The rear of a stepper motor carries an encoder board, which needs a protective cover. The datum is the motor's rear face on the shaft's axis.

- Motor: 56.4 mm across, with its corners relieved to 37 mm flats. A round spigot, 50 mm in diameter, stands 2.5 mm high. M3 threads, 7 mm deep, are at x = ±23.8, y = ±14.3.
- Board: 30 mm wide, from y = −15.5 to 23.3, at z = 15. Screw heads above it reach z = 24.
- Three keys, 4.6 mm in diameter, must pass the +y side at x = 0 and ±9, z = 17.3.
- A controller box closes the −y side. Its two feet span 30 mm and stand at z = 2.5 to 8. Leads enter by its window, 13 mm wide, up to z = 22.
- The cover goes on last, from above.
- IP40, 0 to 50 °C, 3,000 a year.

Because it is fitted last, over feet and leads already in place, the cover is a cap with one side open at the bottom. The notch is 31.8 mm wide at its mouth and 23.5 mm high, and the controller box closes it.

It is die-cast in A380 with 2.5 mm walls, and follows the motor's outline with 0.5° of draft. At 30.5 mm height, the roof's inside is 4 mm above the highest screw heads.

A milled register, 50.05 mm wide and 2.8 mm deep, centres the cover on the spigot. Four M3 x 30 screws run down through columns in the corners. Their heads sink into 4.5 mm deep counterbores, and 4 mm of thread engages. The key holes are 5 mm, which leaves 0.2 mm round each key and lets it move freely.

The model, in CadQuery:

```python
"""Rear cover."""

import math
import cadquery as cq

HEIGHT = 182
CLEAR = {2.5: 2.9, 3: 3.4, 4: 4.5, 6: 6.6}
SHUT_OFF_DRAFT = 3  # cast and moulded sides lean by their draft
HOUSING_DRAFT = 0.5
MOTOR_Z = 109.5
MOTOR_W = 56.4
MOTOR_FLAT = 37
MOTOR_FRONT_H = 10
STATOR_H = 32
STATOR_Z = MOTOR_Z + MOTOR_FRONT_H
REAR_Z = STATOR_Z + STATOR_H
YOKE_D = 50
SHIELD_SPIGOT_H = 2.5
REAR_H = HEIGHT - REAR_Z
REAR_SCREWS = [(a * 23.8, b * 14.3) for a in (-1, 1) for b in (-1, 1)]
REAR_WALL, REAR_CBORE_D, REAR_CBORE_DEPTH = 2.5, 6, 4.5
REAR_NOTCH_W, REAR_NOTCH_H, REAR_REGISTER_D, REAR_REGISTER_DEPTH = 31.8, 23.5, YOKE_D + 0.05, SHIELD_SPIGOT_H + 0.3
KEY_XS = (-9, 0, 9)
KEY_Z = 168.8
KEY_D = 5


def drafted(outline, depth, angle, radius):
    """A prism that narrows away from its outline, with its far edges rounded."""
    prism = cq.Workplane("XY").placeSketch(outline).extrude(depth, taper=angle)
    return prism.faces(">Z").edges().fillet(radius)


def pins(plane, places, d, depth, angle):
    """Drafted round bosses or core pins."""
    pin = cq.Solid.makeCone(d / 2, d / 2 - depth * math.tan(math.radians(angle)), depth)
    return cq.Workplane(plane).pushPoints(places).eachpoint(lambda loc: pin.moved(loc))


def motor_outline():
    """The square with its corners relieved for the flange screws."""
    reach = MOTOR_FLAT / 2 + 1
    inner = cq.selectors.BoxSelector((-reach, -reach, -1), (reach, reach, 1))
    return (
        cq.Sketch()
        .rect(MOTOR_W, MOTOR_FLAT)
        .rect(MOTOR_FLAT, MOTOR_W)
        .clean()
        .vertices(-inner)
        .fillet(2)
        .reset()
        .vertices(inner)
        .fillet(4.5)
        .reset()
    )


def rear_cover_outside():
    top = cq.Plane(origin=(0, 0, REAR_H), xDir=(1, 0, 0), normal=(0, 0, -1))
    return drafted(motor_outline(), REAR_H, HOUSING_DRAFT, 0.6).cut(
        pins(top, REAR_SCREWS, REAR_CBORE_D + 0.2, REAR_CBORE_DEPTH, 3)
    )


def rear_cover_notch():
    """Behind the controller the wall is open, and drops over its feet and leads."""
    outline = (
        cq.Sketch()
        .push([(0, -MOTOR_W / 2)])
        .rect(REAR_NOTCH_W, 6 * REAR_WALL)
        .reset()
        .vertices()
        .fillet(3.5)
        .reset()
    )
    return drafted(outline, REAR_NOTCH_H, SHUT_OFF_DRAFT, 1.5)


def rear_cover_casting():
    # the corners that wrap around the screw bosses
    boss_corners = cq.selectors.BoxSelector((-20, -11, -1), (20, 11, 1))
    room = (
        cq.Sketch()
        .rect(MOTOR_W - 2 * REAR_WALL, MOTOR_FLAT - 2 * REAR_WALL)
        .rect(MOTOR_FLAT - 2 * REAR_WALL, MOTOR_W - 2 * REAR_WALL)
        .push([(x + math.copysign(2, x), y + math.copysign(2, y)) for x, y in REAR_SCREWS])
        .rect(12, 12, mode="s")
        .reset()
        .clean()
        .vertices(-boss_corners)
        .fillet(1.5)
        .reset()
        .vertices(boss_corners)
        .fillet(4)
        .reset()
    )
    return (
        rear_cover_outside()
        .cut(drafted(room, REAR_H - REAR_WALL, 1, 0.8))
        .cut(rear_cover_notch())
    )


# the register, with its lead-in
register = (
    cq.Workplane("XZ")
    .polyline(
        [
            (0, 0),
            (REAR_REGISTER_D / 2 + 0.3, 0),
            (REAR_REGISTER_D / 2, 0.3),
            (REAR_REGISTER_D / 2, REAR_REGISTER_DEPTH),
            (0, REAR_REGISTER_DEPTH),
        ]
    )
    .close()
    .revolve(360, (0, 0), (0, 1))
)
screw_holes = cq.Workplane("XY").pushPoints(REAR_SCREWS).circle(CLEAR[3] / 2).extrude(REAR_H)
key_holes = (
    cq.Workplane("XZ", origin=(0, MOTOR_W / 2 - REAR_WALL - 1, 0))
    .pushPoints([(x, KEY_Z - REAR_Z) for x in KEY_XS])
    .circle(KEY_D / 2)
    .extrude(-(REAR_WALL + 2))
)

result = rear_cover_casting().cut(register).cut(screw_holes).cut(key_holes)
```
